- Top end of a spring pack that balances a robot arm: it joins the pack's pull rod to a pivot on a crank.
- Datum: the pivot's axis. A needle bearing, 25 × 32 × 24 mm, must be held around it.
- Crank face and retaining washer leave 25.5 mm along the axis.
- The rod is threaded M16 and comes in square to the pivot, on the middle plane of the bearing. Its length is adjusted, then locked by a nut against this part.
- Pull up to 9 kN, never push, repeated with every stroke of the arm.
- Over the arm's travel the crank turns up to 240° relative to this part. Sheltered, slightly oily.
- Make 400 a year.

The bearing sets the middle: a 31.96 mm bore through a body 24 mm thick, which leaves 1.5 mm of side room in the gap. The head is 44 mm wide, so 6 mm of steel stands on each side of the bore. At 9 kN that is 9,000 / (2 × 6 × 24) = 31 MPa, low enough for a part loaded at every stroke.

Towards the rod the body narrows to 28 mm and ends 45 mm from the pivot in a flat face for the lock nut. The M16 thread is 19 mm deep. Its tap drill stops 6 mm short of the bearing's bore, so the press fit stays whole.

C45 is milled from a block, bored and tapped, then blackened. All profiles lie in one plane, so the outside is cut in one clamping.

The model, in build123d:

```python
"""Rod eye."""

from build123d import *

PITCHES = {3: 0.5, 4: 0.7, 5: 0.8, 6: 1, 8: 1.25, 10: 1.5, 12: 1.75, 14: 1.5, 16: 2, 20: 2.5}  # M14 is a fine thread
TAP_DRILL = {3: 2.5, 4: 3.3, 5: 4.2, 6: 5, 8: 6.8, 10: 8.5, 12: 10.2, 14: 12.5, 16: 14, 20: 17.5}
LEAD_IN = 0.5
NEEDLE_SEAT = 31.96
EYE_T = 24
EYE_L = 45
WAY = {"X": Vector(1, 0, 0), "Y": Vector(0, 1, 0), "Z": Vector(0, 0, 1)}
CUT = Mode.SUBTRACT


def across(axis, level):
    """The sketch plane square to an axis; it has the two other coordinates in their order."""
    return {"X": Plane.YZ.offset(level), "Y": Plane.XZ.offset(-level), "Z": Plane.XY.offset(level)}[axis]


def sites(facing, level, points=((0, 0),)):
    """Places on a face that looks along "+Z", "-Y" and so on."""
    plane, way = across(facing[1], level), WAY[facing[1]] * (1 if facing[0] == "+" else -1)
    return [Plane(plane.from_local_coords(p), x_dir=plane.x_dir, z_dir=way).location for p in points]


def site(facing, level, point=(0, 0)):
    return sites(facing, level, [point])[0]


def outline(*points):
    """A polygon; a third number rounds that corner."""
    if sum(a[0] * b[1] - b[0] * a[1] for a, b in zip(points, points[1:] + points[:1])) < 0:
        points = points[::-1]
    with BuildSketch() as sketch:
        Polygon(*[p[:2] for p in points], align=None)
        for x, y, r in (p for p in points if len(p) > 2 and p[2]):
            fillet(sketch.vertices().sort_by_distance((x, y, 0))[0], r)
    return sketch.sketch


def pad(sketch, axis, start, end, draft=0, mode=Mode.ADD):
    """Extrudes a sketch along an axis; with draft it narrows toward the end."""
    plane = across(axis, start)
    solid = extrude(sketch, abs(end - start), dir=(0, 0, 1), taper=draft, mode=Mode.PRIVATE)
    if plane.z_dir.dot(WAY[axis]) * (end - start) < 0:
        solid = solid.mirror(Plane.XY)
    add(plane * solid, mode=mode)


def holes(places, d, depth):
    with Locations(*places):
        Cylinder(d / 2, depth, align=(Align.CENTER, Align.CENTER, Align.MAX), mode=CUT)


def tapped(places, size, depth):
    """Blind threads, with the tap drill's run-out under them."""
    holes(places, size, depth)
    holes(places, TAP_DRILL[size], depth + 2 * PITCHES[size])


def seat(place, d, depth):
    """A bore with a lead-in."""
    holes([place], d, depth)
    with Locations(place):
        Cone(d / 2, d / 2 + LEAD_IN, LEAD_IN, align=(Align.CENTER, Align.CENTER, Align.MAX), mode=CUT)


with BuildPart() as part:
    pad(outline((-14, -EYE_L), (14, -EYE_L), (22, -8, 20), (22, 22, 20), (-22, 22, 20), (-22, -8, 20)), "Y", -EYE_T / 2, EYE_T / 2)
    seat(site("+Y", EYE_T / 2), NEEDLE_SEAT, EYE_T)
    tapped([site("-Z", -EYE_L)], 16, 19)

result = part.part
```
